Datum: y from the shuttle's middle to the rear, z above the aisle rail, beam raised.
- Carries four wheels on one side of a pallet shuttle and moves 35 mm down and up.
- 25 mm wheel stubs at y ±317 and ±431, z 70.
- Drive-shaft bearing, 47 x 12, at y 374, z 137. Its gear case needs a flat back up to y 481, an 8 mm pin at y 374, z 70, and M4 at y 313 and 435, z 140 and 166.
- Racks inside at y ±213, z 137.3: two M8, 22 above and below, and an 8 mm dowel.
- Guide carriages inside at y ±250, z 130: M5 on 32 x 50.
- Tie tubes, 40 x 30, are welded on inside at y ±441, z 141.
- Gears behind, within y ±202, are greased from outside.
- A sensor looks through at y -381, z 116.
- Two props outside, M4 at y ±240, z 75, back the hood's skirt.
- Each rack pushes down 4.4 kN at y ±200; one wheel may carry 4.5 kN.
- Free width 17 mm, free height z 20 to 183.
- 300 a year.

The racks push down inboard of the wheels, so the beam bends upright. If only the outer wheels carry, the moment is 4.4 kN x 231 mm, about 1,000 N m.

A 15 mm S355 plate, 148 mm high, leaves room for a 350 x 94 mm grease window. The strips above and below it then see about 25 MPa, and 20 mm corners ease the notch. The plate is laser-cut and welds to the tie tubes.

Welding distorts it, so the two carriage seats are milled 1 mm deep afterwards. The stub holes, the bearing seat and the 8 mm pin holes are bored then too: a laser can't cut them to a fit, and the gears need true centres. The bearing seat is 12 mm deep from outside, which leaves a 3 mm lip behind the bearing. The 949 mm length isn't symmetrical: the rear end runs on to y 483 to back the gear case, the front stops at -466. M4 threads in the outer face hold the covers and the skirt's props.

CAD program (CadQuery, mm):

```python
"""Right beam, lying on its inner face: x here is the brief's y, y is the brief's z, and z points out of the shuttle."""

import math
import cadquery as cq

SIDES = (-1, 1)
CORNERS = [(sx, sy) for sx in SIDES for sy in SIDES]  # all pairs of signs
PITCH = {3: 0.5, 4: 0.7, 5: 0.8, 6: 1, 8: 1.25, 12: 1.75}  # ISO metric coarse
CLEAR = {3: 3.4, 4: 4.5, 5: 5.5, 6: 6.6, 8: 9}  # ISO 273 medium
DRILL_POINT = 140
SHAFT = 25  # the wheel stubs' holes
DOWEL_SEAT = 7.98
SMALL_BEARING_D, SMALL_BEARING_W, SMALL_SHOULDER = 47, 12, 40  # 6005
SMALL_SEAT = SMALL_BEARING_D - 0.02
MODULE = 2
TOOTH_PITCH = math.pi * MODULE
DECK = 187
SKIN = 2
SIDE_PROPS = [(s * 240, 75) for s in SIDES]
FRAME_Z1 = DECK - SKIN
SEAT_DEEP = 1
BEAM_TAP_DEEP = 9
LANE_Z = 70
BOGIE_Y = 374
BOGIE_HALF = 57
BEAM_T = 15
BEAM_ENDS = (-466, 483)
BEAM_Z0 = 30
BEAM_Z1 = 178
BEAM_WINDOW = (-175, 175, 58, 152)
COVER_SCREWS = [(u, v) for u in (-183, 183) for v in (52, 158)]
GUARD_SCREWS = [(s * 61, v) for s in SIDES for v in (140, 166)]
WHEEL_GEAR_TEETH = 45
LANE_PINION_TEETH = 43
LANE_SHAFT_Z = LANE_Z + math.sqrt((MODULE * (WHEEL_GEAR_TEETH + LANE_PINION_TEETH) / 2) ** 2 - BOGIE_HALF**2)
GUIDE_Y = 250
BLOCK_Z = 130
BLOCK_W = 44
BLOCK_SCREWS = [(a * 16, b * 25) for a, b in CORNERS]
CHANGE_Z = 120
CHANGE_PINION_TEETH = 20
CHANGE_IDLER_TEETH = 60
IDLER_D = MODULE * CHANGE_IDLER_TEETH
RACK_Y = (3 * IDLER_D + MODULE * CHANGE_PINION_TEETH) / 2
RACK_HOLE = 13
RACK_SCREW = 22
RACK_Z = CHANGE_Z + 2.75 * TOOTH_PITCH  # a quarter pitch off, so that one rack serves front and rear
SIDE_LASER = (-381, 116)
SIDE_LASER_D = 18


def area(u0, u1, v0, v1, r):
    """A plate of the beam's thickness between two pairs of lines, with round corners."""
    return (
        cq.Workplane("XY", origin=((u0 + u1) / 2, (v0 + v1) / 2, 0))
        .rect(u1 - u0, v1 - v0)
        .extrude(BEAM_T)
        .edges("|Z")
        .fillet(r)
    )


def tap_drill(d, deep):
    """Diameter and depth of the hole under a blind thread."""
    return round(d - PITCH[d], 2), deep + 3 * PITCH[d]


def tapped(d, deep):
    """The body of a blind thread and its drilled hole, into -z of the origin."""
    core, drilled = tap_drill(d, deep)
    point = core / 2 / math.tan(math.radians(DRILL_POINT / 2))
    return (
        cq.Workplane("XZ")
        .polyline(
            [
                (0, -drilled - point),
                (core / 2, -drilled),
                (core / 2, -deep),
                (d / 2, -deep),
                (d / 2, 0),
                (0, 0),
            ]
        )
        .close()
        .revolve(360, (0, 0), (0, 1))
        .val()
    )


LANE_WHEELS_Y = [s * BOGIE_Y + a * BOGIE_HALF for s, a in CORNERS]
BEAM_BLOCK_HOLES = [(s * GUIDE_Y + u, BLOCK_Z + v) for s in SIDES for u, v in BLOCK_SCREWS]
BEAM_RACK_HOLES = [(s * (RACK_Y + RACK_HOLE), RACK_Z + b * RACK_SCREW) for s, b in CORNERS]

# M4 threads for the cover, the gear guard and the skirt's props
BEAM_TAPS = COVER_SCREWS + SIDE_PROPS + [(BOGIE_Y + u, v) for u, v in GUARD_SCREWS]

beam = area(*BEAM_ENDS, BEAM_Z0, BEAM_Z1, 3).cut(area(*BEAM_WINDOW, 20))

# the carriages' seats
beam = beam.cut(
    cq.Workplane("XY")
    .pushPoints([(s * GUIDE_Y, BLOCK_Z) for s in SIDES])
    .rect(BLOCK_W + 2, 2 * FRAME_Z1)
    .extrude(SEAT_DEEP)
)

tap = tapped(4, BEAM_TAP_DEEP)
beam = (
    beam.copyWorkplane(cq.Workplane("XY", origin=(0, 0, BEAM_T)))
    .pushPoints([(y, LANE_Z) for y in LANE_WHEELS_Y])
    .hole(SHAFT)
    .pushPoints([(BOGIE_Y, LANE_SHAFT_Z)])
    .cboreHole(SMALL_SHOULDER, SMALL_SEAT, SMALL_BEARING_W)
    .pushPoints([(BOGIE_Y, LANE_Z)])  # this pin locates the gear guard
    .hole(DOWEL_SEAT)
    .pushPoints([SIDE_LASER])
    .hole(SIDE_LASER_D + 2)
    .pushPoints(BEAM_BLOCK_HOLES)
    .hole(CLEAR[5])
    .pushPoints(BEAM_RACK_HOLES)
    .hole(CLEAR[8])
    .pushPoints([(s * (RACK_Y + RACK_HOLE), RACK_Z) for s in SIDES])
    .hole(8)
    .pushPoints(BEAM_TAPS)
    .eachpoint(lambda loc: tap.moved(loc), True, combine="cut")
)

result = beam
```
